We need the tyre for the driven wheels of an indoor robot: two per machine, 120 a year. It sits on a turned aluminium rim, 136 mm in diameter and 45 mm wide. The wheel's axis is 80 mm above the floor.

Each wheel normally bears 250 N, and about 325 N when its sprung arm is fully up. The drive can put 15 N m on it for a moment. The robot turns on the spot many times a day, so the tread scrubs sideways.

Inboard, the edge of the base plate stands 4 mm from the rim's face. Floors are painted concrete with dust and traces of transformer oil. Grip matters more than rolling resistance, because these two wheels do all the braking.

Oil on the floor decides the rubber: nitrile keeps its properties where natural rubber would swell. Rim and ride height leave a ring 12 mm thick.

It is cured directly onto the hub, so there is no fit to creep under torque. At 15 N m the bond carries 15,000/68 = 221 N over 19,200 mm², about 0.01 MPa.

The tread covers the rim's full 45 mm, which keeps the 4 mm gap to the plate. Both outer edges have a radius of 8 mm, so that turning on the spot does not tear a sharp edge; 29 mm of flat tread remains. There is no pattern, since the robot stays indoors. The plain shape lets the mould part at the middle of the tread.

The part in FreeCAD (millimetres):

```python
"""Tyre. Z is the wheel's axis and points outboard; z = 0 lies 26 mm inboard of the rim's inner face."""

import FreeCAD as App
import Part
from FreeCAD import Vector

WHEEL_R = 80
TYRE_X = (220, 265)
RIM_R = 68
ARM_X = 194

TYRE_Z = (TYRE_X[0] - ARM_X, TYRE_X[1] - ARM_X)

inner, outer = TYRE_Z
tyre = Part.makeCylinder(WHEEL_R, outer - inner, Vector(0, 0, inner))
tyre = tyre.makeFillet(8, [e for e in tyre.Edges if isinstance(e.Curve, Part.Circle)])
tyre = tyre.cut(Part.makeCylinder(RIM_R, outer - inner, Vector(0, 0, inner)))

result = tyre
Part.show(result)
```
